The two fixed rails of a fork truck's mast need a cross tie at mid-height, which also holds a magnetic switch. Datum: x rearward from the load axle, y from the middle, z from the floor with the mast upright, in mm.

- The rails' back faces lie at x = 147, from |y| = 312 to 356.
- A sliding inner mast passes in front, up to x = 143.
- The switch has a flange with M8 screws at y = ±46 and a nose 18 across and 21 long. The nose points forward at y = 0, z = 955, and must end 3 from a magnet whose face is at x = 143.
- A cable duct starts at z = 1050 and a plug ends at z = 864, both on the right rail's back.
- A 1,500 kg pallet 100 off centre presses the rails apart with about 4 kN, which acts on their webs at x = 92.
- Dry hall; 200 a year.

The tie lies flat on the backs of the rails, where the inner mast cannot touch it: the gap is 4 mm. It is a plain rectangle of S355, laser-cut, tapped and welded on.

The switch sets the thickness. Its nose is 21 mm long and must end at x = 146. With the flange on the tie's back, that back has to be at x = 167, so the plate is 20 mm. The nose passes through a 19 mm hole.

The length is 690 mm. Each end overlaps its rail by 33 mm and stops 11 mm short of the outer edge, which leaves a ledge for a fillet weld.

Spreading loads it lightly. The pull gives 4,000 / (20 × 97) = 2 MPa beside the hole. It acts 65 mm in front of the plate's middle, at x = 157, and so also bends the plate: 4,000 × 65 / (97 × 20² / 6) = 40 MPa. Together that is 42 MPa, an eighth of the 345 MPa at which S355 of this thickness yields. The height of 116 mm, from z = 890 to 1006, is there to stiffen the pair of rails against racking, and it stays clear of the plug below and the duct above.

The part in FreeCAD (millimetres):

```python
"""Middle tie, drawn flat: x is the brief's y, y is its z, and z runs rearward from the front face at the brief's x = 147."""

import FreeCAD as App
import Part
from FreeCAD import Vector

EDGE_BREAK = 0.25  # on the tie's outer cut edges
TIE_T = 20
MIDDLE_TIE_Z = (890, 1006)
MIDDLE_TIE_HALF = 345
STAGE_SWITCH_Z, STAGE_SWITCH_FEET, STAGE_SWITCH_NOSE = 955, [(-46, 0), (46, 0)], 18


def discs(d, *spots):
    """Round cutters through the tie's thickness."""
    return [Part.makeCylinder(d / 2, TIE_T + 2, Vector(x, y, -1)) for x, y in spots]


def break_edges(part, size):
    """Chamfers the outlines of the front and rear faces. With size 0 they stay as cut."""
    if not size:
        return part
    return part.makeChamfer(size, [e for e in part.Edges if e.BoundBox.ZLength < 1])


def make_middle_tie(edge=EDGE_BREAK):
    z0, z1 = MIDDLE_TIE_Z
    tie = Part.makeBox(2 * MIDDLE_TIE_HALF, z1 - z0, TIE_T, Vector(-MIDDLE_TIE_HALF, z0, 0))
    tie = tie.makeFillet(6, [e for e in tie.Edges if e.BoundBox.ZLength > 1])
    # The holes are cut after the edges are broken, so their rims stay sharp
    tie = break_edges(tie, edge)
    holes = discs(8, *[(y, STAGE_SWITCH_Z) for y, _ in STAGE_SWITCH_FEET])
    holes += discs(STAGE_SWITCH_NOSE + 1, (0, STAGE_SWITCH_Z))
    return tie.cut(holes)


result = make_middle_tie()
Part.show(result)
```
